The first gear of a small servo sits on its motor's shaft and drives a brass wheel. Datum: the shaft's tip, counted downward; mm.
- Shaft: Ø1.5, with a straight knurl Ø1.6 over the top 2 mm. The motor's boss begins 2.8 below the tip.
- Wheel: 46 teeth, module 0.3, 20 degrees, profile shift -0.4, teeth thinned by 0.05, Ø14.16 over the tips and Ø12.81 at the roots; it lies 0.25 to 1.25 below the tip, at 8.4 centres. The reduction is 4.6 : 1.
- The moulded centres may come up to 0.08 closer; the mesh must not bind.
- Room round the pinion: a hole Ø4.6.
- Load: 5.5 mN·m at stall, 15,000 rpm, greased.
- Our reamers start at 2 mm. We need 50,000 a year.

4.6 : 1 against 46 teeth means 10 teeth. So few would be deeply undercut, so they are shifted outward by 0.4; the wheel's opposite shift keeps the 8.4 mm centres. Over the tips that would give 3.84 mm; they are kept to 3.80 mm for the sake of the closest centres, with 0.40 mm to the hole all round.

The tooth force is only 5.5/1.5 = 3.7 N, so free-cutting brass is enough: turned from rod, drilled and hobbed.

The 1.5 mm bore is too small to ream. It stays as drilled, and the knurl bites into it, which needs no close bore. Between bore and tooth roots there is 0.48 mm of brass. A chamfer at one end starts the pinion on the shaft.

It is 2 mm long, the full length of the knurl, and so overlaps the wheel by 0.25 mm above and 0.75 mm below. Thinning its teeth by 0.01 makes 0.06 mm of backlash in all, so the flanks allow 0.06/(2 tan 20°) = 0.082 mm of closing.

Tips and roots of the usual height would not allow the 0.08 mm. With Ø3.84 over the pinion's tips and Ø2.49 at its roots, the tips of both gears stand only 0.075 mm off the other's roots at 8.4 mm centres, so at the closest centres they would strike by 0.005 mm and the mesh would bind. The pinion's tips are therefore Ø3.80 and its roots Ø2.46, on the same flanks. That leaves 0.095 mm at its tips and 0.09 mm at its roots, of which 0.015 and 0.01 mm remain at the closest centres.

The part in build123d (millimetres):

```python
"""Motor pinion."""

import math
from collections import namedtuple
from build123d import *

Teeth = namedtuple("Teeth", "module count shift thinning")
PRESSURE_ANGLE = 20
MOTOR_PINION = Teeth(0.3, 10, 0.4, 0.01)
TIP_D, ROOT_D = 3.8, 2.46  # 0.04 and 0.03 under the usual sizes, so that tips and roots stay clear when the centres close by 0.08
BORE_BREAK = 0.15
MOTOR_PINION_L = 2
MOTOR_SHAFT_D = 1.5


def gear_outline(teeth):
    """Involute teeth, the first of them on +x."""
    module, count, shift, thinning = teeth
    angle, pitch_r, tip_r = math.radians(PRESSURE_ANGLE), module * count / 2, TIP_D / 2
    base_r, root_r = pitch_r * math.cos(angle), ROOT_D / 2
    thickness = module * (math.pi / 2 + 2 * shift * math.tan(angle)) - thinning

    def half_angle(r):
        roll = math.acos(min(base_r / r, 1))
        return thickness / (2 * pitch_r) + math.tan(angle) - angle - math.tan(roll) + roll

    def spot(r, turn):
        return r * math.cos(turn), r * math.sin(turn)

    start_r, pitch = max(root_r, base_r + 0.1 * module), 2 * math.pi / count
    flank = (start_r, start_r + 0.4 * (tip_r - start_r), tip_r)
    edges = []
    for k in range(count):
        rising = [spot(r, k * pitch - half_angle(r)) for r in flank]
        falling = [spot(r, k * pitch + half_angle(r)) for r in reversed(flank)]
        gap = [spot(root_r, k * pitch + turn) for turn in (half_angle(start_r), pitch / 2, pitch - half_angle(start_r))]
        edges += [Edge.make_three_point_arc(*arc) for arc in (rising, (rising[-1], spot(tip_r, k * pitch), falling[0]), falling, gap)]
        if start_r > root_r:
            edges += [Edge.make_line(falling[-1], gap[0]), Edge.make_line(gap[-1], spot(start_r, (k + 1) * pitch - half_angle(start_r)))]
    return Face(Wire(edges))


teeth = MOTOR_PINION
face = MOTOR_PINION_L
bore = MOTOR_SHAFT_D

with BuildPart() as wheel:
    extrude(gear_outline(teeth), face)
    with Locations((0, 0, face)):
        CounterSinkHole(bore / 2, bore / 2 + BORE_BREAK, counter_sink_angle=90)

result = wheel.part
```
